- Sits between a crankshaft's cheek and the back of its tapered bearing, and keeps a roller cage in place.
- Shaft: 12.01 mm journal. The cheek is the side of a 23 mm eccentric, 1 mm off centre.
- Bearing cone back: 20 mm outside diameter, 1.3 mm from the cheek.
- Roller cage on the eccentric: 24 mm inside, 31 mm outside, orbiting with it. It must not rub the housing.
- Housing bore round the washer: 27.98 mm; its face lies 0.1 mm behind the cheek plane.
- Carries the bearing's axial load and light rubbing, in grease.
- Four to a reducer, 20,000 a year.

The cage decides the outside diameter. At the eccentric's high side its inner edge is 13 mm from the shaft axis, so a 27 mm washer still overlaps it by 0.5 mm. It also turns freely in the 27.98 mm housing bore.

The thickness of 1.3 mm fills the gap between cheek and cone. It leaves the washer 0.1 mm proud of the housing face, so the cage touches the washer and not the housing.

A 12.2 mm bore slips over the journal. The form is a flat ring, blanked from C45, hardened against the rubbing cage, and ground on both faces, since its thickness sets where the bearing sits.

CAD program (build123d, mm):

```python
"""Thrust washer."""

from math import hypot
from build123d import *

WASHER_T, WASHER_BORE, WASHER_OD = 1.3, 12.2, 27


def chamfered(corners):
    """Points (r, z) of a half section whose corners are (diameter, z) or (diameter, z, chamfer)."""
    points = []
    for k, (d, z, *edge) in enumerate(corners):
        if not edge:
            points.append((d / 2, z))
            continue
        for other in (corners[k - 1], corners[(k + 1) % len(corners)]):
            dr, dz = (other[0] - d) / 2, other[1] - z
            points.append((d / 2 + edge[0] * dr / hypot(dr, dz), z + edge[0] * dz / hypot(dr, dz)))
    return points


def half_section(corners):
    with BuildSketch(Plane.XZ) as section:
        with BuildLine():
            Polyline(*chamfered(corners), close=True)
        make_face()
    return section.sketch


def ring_section(bore, outside, width, edge=0):
    corners = [(bore, 0), (outside, 0), (outside, width), (bore, width)]
    return half_section([(*corner, edge) for corner in corners] if edge else corners)


bore = WASHER_BORE
outside = WASHER_OD
width = WASHER_T

with BuildPart() as ring:
    revolve(ring_section(bore, outside, width), Axis.Z)

result = ring.part
```
